The operator of a 400 V switch needs a grip over its steel mechanism. It swings about a level axis, from 24° below straight-out (OFF) to 18° above (ON).

Datum is that axis, with distances along the grip's own centre line.

- Two lever plates turn with it. They are 27.4 mm over their outer faces, 17 mm high at their tips, and end at 67 mm.
- A coil spring moves between them. At 37 mm out it sweeps from 10 mm below the centre line to 12.5 mm above.
- The grip passes through a slot 34 mm wide, from 29.5 mm below to 27.5 mm above the axis, in a curved cover of 43 mm inner radius. The slot must stay closed to fingers.
- At OFF only, it presses one or two plungers, 20 mm to either side of the middle. Their tips are then 37.5 mm below the axis and 12.3 mm in front. The inner sides of their cases are 16.8 mm from the middle, and the cases stand on the switch's face, 2 mm in front of the axis.
- At OFF a padlock's shackle must bar the grip's way up. It goes through a 7.5 mm hole in the cover's ear, parallel to the axis, 56 mm in front of it and 7 mm below it.

Up to 150 N by hand. 3,600 a year, flame-retardant.

One moulding in flame-retardant PA6-GF30 can be grip, finger guard and signal peg together, and 3,600 a year pays for its mould.

The grip is 32 mm wide at its root and 21 mm thick at its end, 69.5 mm from the axis. It is hollow, and widens toward the root so the spring can swing inside. The hollow ends in a socket 8 mm deep whose draft closes on the lever tips, so it presses on without screws. The steel levers reach almost to the end and carry the bending. At OFF the grip's upper side lies just under the padlock's hole, so a shackle there stops it.

A curved shield of 40 mm inner radius and 2.5 mm wall runs 0.5 mm under the cover. It extends about 63° to each side of the grip's centre line, which keeps the slot closed to a finger at both ends of the swing. Its middle is about 37 mm wide and can't pass the 34 mm slot, so the handle is captive. Its ends narrow to 33 mm, to clear the plungers' cases at OFF.

A 4 mm cross bar, 46 mm long, meets the plungers on either side at OFF.

The model, in FreeCAD:

```python
"""Handle. Seen from the front, about its pivot. It is pressed over the lever plates and captive under the front, whose slot its curved shield shuts."""

import math
import FreeCAD as App
import Part
from FreeCAD import Vector

DRAFT = 0.5
CASE_DEPTH = 70
FRONT_DRAFT = 1
WELL_FILLET = 0.7
AUX_SIZE = (6.4, 20, 9.5)
AUX_AT = (20, -30.5)
PLUNGER_AT = -7
PLUNGER_PROUD = 2.2
PLUNGER_PRESSED = 1.4
HANDLE_AT = (68, -10)
STEEL = 1.5
LEVER_Z = 12.2
HANDLE_OFF = -24
LEVER_REACH = 67
LEVER_TIP = 17
SHIELD_R, SHIELD_WALL, SHIELD_RIM, SHIELD_OUTLINE, PEG_D, PEG_SPAN = 40, 2.5, 19.5, [(19, 17), (16.5, 24), (16.5, 41)], 4, 46
GRIP_REACH, GRIP_THICK, GRIP_WIDTH, GRIP_FILLET, SOCKET_DEPTH, SOCKET_WALL, SOCKET_RIB = 69.5, 21, 32, 1, 8, 2, 2.5
GRIP_ROOT = (-12, 14.5)  # the hollow grip widens toward the shield, where the spring swings in it


def turned(point, angle, about=(0, 0)):
    """A point turned about the origin, then carried to another."""
    c, s = math.cos(math.radians(angle)), math.sin(math.radians(angle))
    return (about[0] + point[0] * c - point[1] * s, about[1] + point[0] * s + point[1] * c)


PEG_AT = turned((CASE_DEPTH + AUX_SIZE[2] + PLUNGER_PROUD - PLUNGER_PRESSED + PEG_D / 2 - HANDLE_AT[0], AUX_AT[1] + PLUNGER_AT), -HANDLE_OFF)


def outline(points, radius, z, inset=0):
    """A wire round a counterclockwise polygon with rounded corners, whose sides may all be moved inward."""
    corners = []
    for k, (x, y) in enumerate(points):
        before, after = points[k - 1], points[(k + 1) % len(points)]
        n1 = Vector(before[1] - y, x - before[0], 0).normalize()
        n2 = Vector(y - after[1], after[0] - x, 0).normalize()
        turn = 1 if n1.cross(n2).z > 0 else -1
        centre = Vector(x, y, z) + (n1 + n2) * (turn * radius / (1 + n1.dot(n2)))
        reach = turn * (radius - turn * inset)
        middle = (n1 + n2).normalize()
        corners.append((centre - n1 * reach, centre - middle * reach, centre - n2 * reach))
    edges = []
    for k, corner in enumerate(corners):
        edges.append(Part.Arc(*corner).toShape())
        edges.append(Part.LineSegment(corner[2], corners[(k + 1) % len(corners)][0]).toShape())
    return Part.Wire(edges)


def drafted(width, length, start, end):
    """A moulded block or core whose width narrows from one height to another."""
    wide = width / 2
    narrow = wide - abs(end - start) * math.tan(math.radians(DRAFT))
    points = [(-wide, start), (wide, start), (narrow, end), (-narrow, end), (-wide, start)]
    profile = Part.makePolygon([Vector(x, -length / 2, z) for x, z in points])
    return Part.Face(profile).extrude(Vector(0, length, 0))


def across(points, width):
    """A side profile, given as (y, z), extruded along the pivot."""
    profile = Part.makePolygon([Vector(-width / 2, y, z) for y, z in points + points[:1]])
    return Part.Face(profile).extrude(Vector(width, 0, 0))


def bar(radius):
    """A round bar along the pivot."""
    return Part.makeCylinder(radius, PEG_SPAN, Vector(0, 0, -PEG_SPAN / 2)).rotated(Vector(0, 0, 0), Vector(0, 1, 0), 90)


def grip_hollow():
    """The room for the levers and the spring, which ends in a socket whose draft closes it onto the levers' tips."""
    width, thick, mouth = 2 * (LEVER_Z + STEEL) + 0.15, LEVER_TIP + 0.05, LEVER_REACH - SOCKET_DEPTH
    low, high, root = GRIP_ROOT[0] + 1.7, GRIP_ROOT[1] - 1.7, SHIELD_R - 3
    mouth_width = width + 2 * (mouth - root) * math.tan(math.radians(DRAFT))
    tip = thick / 2 - SOCKET_DEPTH * math.tan(math.radians(DRAFT))
    room = across([(low, root), (high, root), (thick / 2, mouth), (tip, LEVER_REACH), (-tip, LEVER_REACH), (-thick / 2, mouth)], 2 * width)
    room = room.common(drafted(mouth_width, 2 * GRIP_THICK, root, LEVER_REACH))
    ends = [e for e in room.Edges if e.CenterOfMass.z > LEVER_REACH - 0.01 and abs(e.CenterOfMass.y) > 1]
    return room.makeFillet(WELL_FILLET, ends)


side = [(x, -y) for x, y in SHIELD_OUTLINE[::-1]] + SHIELD_OUTLINE
root = SHIELD_R - 1
flanks = [(GRIP_ROOT[0], root), (GRIP_ROOT[1], root), (GRIP_THICK / 2, GRIP_REACH), (-GRIP_THICK / 2, GRIP_REACH)]
grip = across(flanks, 2 * GRIP_WIDTH).common(drafted(GRIP_WIDTH, 2 * GRIP_THICK, root, GRIP_REACH))
grip = grip.makeFillet(SOCKET_WALL, [e for e in grip.Edges if e.CenterOfMass.z > root + 1])

shield = side + [(-x, y) for x, y in side[::-1]]
inset = (GRIP_REACH - SHIELD_RIM) * math.tan(math.radians(FRONT_DRAFT))
block = Part.makeLoft([outline(shield, 2, SHIELD_RIM), outline(shield, 2, GRIP_REACH, inset)], True, True)
handle = bar(SHIELD_R + SHIELD_WALL).common(block)
handle = handle.fuse(grip).removeSplitter()

# the edges where the grip meets the shield
joint = [
    e for e in handle.Edges
    if abs(e.CenterOfMass.x) < GRIP_WIDTH / 2 and abs(e.CenterOfMass.y) < GRIP_ROOT[1] + 0.1
    and all(abs(math.hypot(v.Y, v.Z) - SHIELD_R - SHIELD_WALL) < 1e-3 for v in e.Vertexes)
]
handle = handle.makeFillet(GRIP_FILLET, joint)
handle = handle.cut(bar(SHIELD_R))
handle = handle.cut(grip_hollow())

for x in (SOCKET_WALL / 2 - LEVER_Z, LEVER_Z - SOCKET_WALL / 2):  # ribs back the tips
    rib = drafted(SOCKET_WALL, LEVER_TIP + 1, LEVER_REACH, LEVER_REACH - SOCKET_RIB)
    handle = handle.fuse(rib.translated(Vector(x, 0, 0)))

# the ends of this bar hold the auxiliary contacts shut while it is at OFF
handle = handle.fuse(bar(PEG_D / 2).translated(Vector(0, PEG_AT[1], PEG_AT[0])))
web = 2 * SHIELD_OUTLINE[-1][0] - 0.5
handle = handle.fuse(Part.makeBox(web, PEG_D / 2, PEG_D / 2 + 0.5, Vector(-web / 2, PEG_AT[1], PEG_AT[0])))

result = handle.removeSplitter()
Part.show(result)
```
